Each short end of our fan filter housing needs closing. The housing is a folded stainless shell, 575 mm wide and 230 high, with air inside at up to 250 Pa above the ceiling void.

Measure from the shell's end plane, centre line and top face. The walls' inner faces lie 286.59 mm either side and the top's inner face 0.91 down. At the bottom the walls turn in as flanges that stop 262.5 either side, with their undersides 230 down. Your part carries that flat face across the end: a filter gasket 12 wide presses on it from 7.5 to 19.5 mm in, at 15 kPa. A baffle, 571.36 mm over its side legs, is held through your part to both walls, 18 mm in and 187.7 down.

Leaks may only reach the void. The outside is wiped with alcohol and must not rust or flake. We need 3,000 a year.

The panel has to close the end, carry the gasket's seat across it and tie the baffle to the walls. I made it one tray of 0.91 mm 304, punched on a turret and folded. Bare stainless bears the alcohol and has no coating to flake.

All four flanges are 25 mm deep. The top and side ones lie against the shell inside, with six rivets along the top and three at each side. Air pressure is only 250 Pa x 0.575 x 0.23 m = 33 N, under 3 N a rivet. Two more holes, 18 mm in, take the baffle.

The bottom flange lies flush with the shell's flanges and stops 0.25 mm short of them. It reaches 5.5 mm past the gasket's inner edge, so the whole 12 mm is supported.

The corners are notched so that the flanges fold without meeting. The notches are closed with silicone after riveting.

The part in CadQuery (millimetres):

```python
"""End panel."""

import cadquery as cq

THIN = 0.91
HEAVY = 2.28
NUT_HEAD = {4: 0.8, 5: 1}
RIVET_HOLE = 3.3
SEAM = 0.25  # between flanges that meet
WIDTH = 575
HEIGHT = 230
FLANGE = 25
END_RIVET_X, END_RIVET_IN = (-275, -183, -61, 61, 183, 275), 7
CORNER_RIVET_Z = (-20, -115, -210)
BAFFLE_LEG = 20
BAFFLE_RIVET_IN = 18
RING_H = 32
RING_LAP = 4
WHEEL_T = 3
SHROUD_H = 20
BLADE_H = 82
ROTOR_FLANGE_T = 8
STATOR_H = 18
MOTOR_GAP = 1.5
BUFFER_H = 15
SHROUD_Z = -THIN - RING_H + RING_LAP - SHROUD_H
WHEEL_Z = SHROUD_Z - BLADE_H
ROTOR_Z = WHEEL_Z - WHEEL_T - ROTOR_FLANGE_T
MOTOR_Z = ROTOR_Z - MOTOR_GAP - STATOR_H
DECK_Z = MOTOR_Z - HEAVY - BUFFER_H
RAIL_Z = DECK_Z + NUT_HEAD[5]

END_RIVETS = [(x, END_RIVET_IN) for x in END_RIVET_X]
CORNER_RIVETS = [(END_RIVET_IN, z) for z in CORNER_RIVET_Z]
BAFFLE_END_RIVETS = [(BAFFLE_RIVET_IN, RAIL_Z - BAFFLE_LEG / 2)]


def block(width, y, bottom, top, bends, radius):
    """Block from y to the flanges' edge, centred on x, with its bends rounded."""
    return (
        cq.Workplane("XY", origin=(0, y, bottom))
        .box(width, FLANGE - y, top - bottom, centered=(True, False, False))
        .edges(bends)
        .fillet(radius)
    )


x, low, high = WIDTH / 2 - THIN, 2 * THIN + SEAM - HEIGHT, -3 * THIN - SEAM

# web and side flanges
bends = "|Z and <Y"
sides = block(2 * x, 0, low, high, bends, 2 * THIN).cut(
    block(2 * (x - THIN), THIN, low, high, bends, THIN)
)

# top flange
width, bends = 2 * (x - 2 * THIN - SEAM), "|X and <Y and >Z"
top = block(width, 0, low, -THIN, bends, 2 * THIN).cut(
    block(width, THIN, low, -2 * THIN, bends, THIN)
)

# sealing flange, flush with the shell's
width, bends = 2 * (WIDTH / 2 - FLANGE - SEAM), "|X and <Y and <Z"
sealing = block(width, 0, -HEIGHT, high, bends, 2 * THIN).cut(
    block(width, THIN, THIN - HEIGHT, high, bends, THIN)
)

end_holes = (
    cq.Workplane("XY")
    .pushPoints(END_RIVETS)
    .circle(RIVET_HOLE / 2)
    .extrude(-1.5 * HEAVY)
)
side_holes = (
    cq.Workplane("YZ")
    .pushPoints(CORNER_RIVETS + BAFFLE_END_RIVETS)
    .circle(RIVET_HOLE / 2)
    .extrude(WIDTH / 2, both=True)
)

panel = sides.union(top).union(sealing).cut(end_holes).cut(side_holes)

result = panel
```
